The thin sheet top of our griddle cart needs stiffeners underneath. Seven go into each cart, six under the top and one under its side shelf: 70,000 a year.

Each runs front to back between two downward flanges whose inner faces are 478.4 mm apart, and hangs on those flanges. The worst one carries two griddle feet, 100 N each, 142 mm either side of the middle. The feet stand in round plastic cups with flat bottoms about 33 mm across, which rest on the stiffener.

There is 38 mm of height below the cups before the flanges' return lips. The lips are already folded when the stiffener goes in. They leave a gap of 27 mm at each end of the top, and that is the only way in. Weight counts, and the underside gets damp.

Each load acts 97 mm from an end, so the middle sees 100 x 97 = 9,700 N·mm. A channel open downward gives the cups a flat seat and puts its metal where bending needs it. At 24 mm wide, 20 high and 0.6 thick its section modulus is 120 mm³, which makes 81 MPa. DC01 yields at 140 or more. The rail weighs 0.14 kg.

The width is set by the way in: 24 mm passes the 27 mm gap, and the rail then slides along to its place.

Both side flanges end in tabs, folded inward to lie flat on the neighbouring flange for spot welds. The top web stops 1.2 mm short of it, which leaves room for the corner bends there.

At 70,000 a year a blanking die pays. The tabs are folded first, then the two flanges. The rail is powder coated in place, after welding.

CAD program (FreeCAD, mm):

```python
"""Cross rail."""

import FreeCAD as App
import Part
from FreeCAD import Vector

PANEL_T = 0.6
PAN_T = 0.8
DEPTH = 480
BACK = DEPTH / 2
RAIL_W = 24
RAIL_H = 20

t = PANEL_T
height = RAIL_H

end = BACK - PAN_T
length = 2 * (end - 2 * t)
tab_height = height - 4 * t


def bottom_box(x, y, z):
    return Part.makeBox(x, y, z, Vector(-x / 2, -y / 2, -height))


def edges_along(shape, axis):
    return [e for e in shape.Edges if abs(e.tangentAt(e.FirstParameter).dot(axis)) > 0.99]


def round_top(shape, radius):
    edges = [e for e in edges_along(shape, Vector(0, 1, 0)) if e.CenterOfMass.z > -height / 2]
    return shape.makeFillet(radius, edges)


def round_corners(shape, radius):
    return shape.makeFillet(radius, edges_along(shape, Vector(0, 0, 1)))


# section that is open downward
inside = round_top(bottom_box(RAIL_W - 2 * t, length, height - t), t)
rail = round_top(bottom_box(RAIL_W, length, height), 2 * t).cut(inside)

# each flange ends in two welding tabs
between = round_corners(bottom_box(RAIL_W - 2 * t, 2 * (end - t), tab_height), t)
gap = bottom_box(2 * t, 2 * BACK, tab_height)
flanges = round_corners(bottom_box(RAIL_W, 2 * end, tab_height), 2 * t).cut(between).cut(gap)

result = rail.fuse(flanges).removeSplitter()
Part.show(result)
```
